Please design the current-carrying element of a 32 V, 200 A fuse: two bolted ends and the part that melts. Sizes in mm from its centre, x lengthwise.

- M5 studs at x ±15 with washers 10 across; total length up to 46, between ribs 11.5 apart.
- A plastic housing grips it from x ±5 to ±8, between side walls 10.1 apart. Housing pins, 1.8 across by 1.1 along, pass through at x ±6.55, y ±3.3 and swell slightly when fixed. The housing will suit your thickness.
- The melting part has a chamber 10 long and 8.4 wide; stay 0.5 off its side walls and keep heat away from the pins.
- A tin ball, 2.0 in diameter and 30 mg, is soldered on at the centre to dissolve the copper there.

At 150 A it may drop 60 mV with studs at 80 °C. It opens in 1 to 15 s at 400 A and 0.1 to 1 s at 1,200 A. A fitter's push puts 50 N on each end. Salt air. Yearly need: 2,000,000.

A low drop, a slow blow and a 10 mm chamber together call for a long, thick path folded up small. So the link is an S, 7 across, with 2 mm legs and 1.6 mm necks. At 0.63 thick it gives about 0.26 mΩ with its tabs: 52 mV at 150 A when warm. The opening times need a blow test.

The middle is a round pad, 2.4 across, with a 0.9 hole in which the tin ball seats. The pad's copper weighs 22 mg, which 30 mg of tin can dissolve. The link leaves each tab on the centre line, midway between the pins.

A progressive die stamps it from half-hard copper ETP coil, tinned on both faces against salt; cut edges stay bare. Slots are at least 0.9 wide, which suits the punches. Tabs are 10 wide, like the washers, with 5.7 holes. Short stubs, 0.15 proud, remain from the carrier. 50 N over the free 2 mm bends the tab to 76 MPa, under half its yield.

CAD program (CadQuery, mm):

```python
"""Strip."""

from math import cos, radians, tan
import cadquery as cq

STRIP_L, STRIP_W, STRIP_T = 41, 10, 0.63
TAB_R = 1.5
BOLT_PITCH, BOLT_HOLE = 30, 5.7  # clearance for M5
STUB_X, STUB_L, STUB_H = 10.7, 3.8, 0.15  # stubs of the carrier webs
LINK_L, LINK_SPAN, LINK_R = 10, 7, 0.4
LEG_W, NECK_W, SLOT_W = 2, 1.6, 0.9
PAD_D, PAD_HOLE, PAD_ANGLE = 2.4, 0.9, 35
POST_X, POST_Y = 6.55, 3.3  # the posts are the housing's pins
POST_L = 1.8
POST_W = 1.1
STRIP_PLAY = 0.05
LAND_Z = STRIP_T / 2
POST_GRID = (2 * POST_X, 2 * POST_Y, 2, 2)
EDGE_Y = STRIP_W / 2
LEG_X, CREST_Y = LINK_L / 2 - SLOT_W, LINK_SPAN / 2
PAD_X = PAD_D / 2 / cos(radians(PAD_ANGLE))
PAD_Y = (PAD_X - NECK_W / 2) / tan(radians(PAD_ANGLE))
WINDOW = [
    (LINK_L / 2, EDGE_Y, LINK_R),
    (LINK_L / 2, LEG_W / 2, LINK_R),
    (LEG_X, LEG_W / 2, LINK_R),
    (LEG_X, CREST_Y, LEG_W),
    (-NECK_W / 2, CREST_Y, LEG_W),
    (-NECK_W / 2, PAD_Y, LINK_R),
    (-PAD_X, 0, PAD_D / 2),
    (-NECK_W / 2, -PAD_Y, LINK_R),
    (-NECK_W / 2, LEG_W - CREST_Y, LINK_R),
    (LEG_W - LEG_X, LEG_W - CREST_Y, LINK_R),
    (LEG_W - LEG_X, LEG_W / 2, LEG_W),
    (-LINK_L / 2, LEG_W / 2, LINK_R),
    (-LINK_L / 2, EDGE_Y, LINK_R),
]
EDGE = [(STRIP_L / 2, EDGE_Y, TAB_R), *WINDOW, (-STRIP_L / 2, EDGE_Y, TAB_R)]


def post_section(points, play=0):
    """The oblong of a post as moulded, or with play that of its hole."""
    return points.slot2D(POST_L + play, POST_W + play, 90)


corners = EDGE + [(-x, -y, r) for x, y, r in EDGE]
outline = [(x, y) for x, y, _ in corners]
flat = cq.Sketch().polygon(outline + outline[:1])
for x, y, r in corners:
    flat = flat.reset().vertices(cq.NearestToPointSelector((x, y, 0))).fillet(r)
flat.reset()

stubs = (
    cq.Workplane("XY")
    .rarray(2 * STUB_X, 1, 2, 1)
    .rect(STUB_L, STRIP_W + 2 * STUB_H)
    .extrude(LAND_Z, both=True)
)
strip = cq.Workplane("XY").placeSketch(flat).extrude(LAND_Z, both=True).union(stubs)

top = strip.faces(">Z").workplane(origin=(0, 0, 0))
strip = post_section(top.rarray(*POST_GRID), STRIP_PLAY).cutThruAll()
strip = (
    strip.faces(">Z")
    .workplane(origin=(0, 0, 0))
    .rarray(BOLT_PITCH, 1, 2, 1)
    .hole(BOLT_HOLE)
)
strip = strip.faces(">Z").workplane(origin=(0, 0, 0)).hole(PAD_HOLE)

result = strip
```
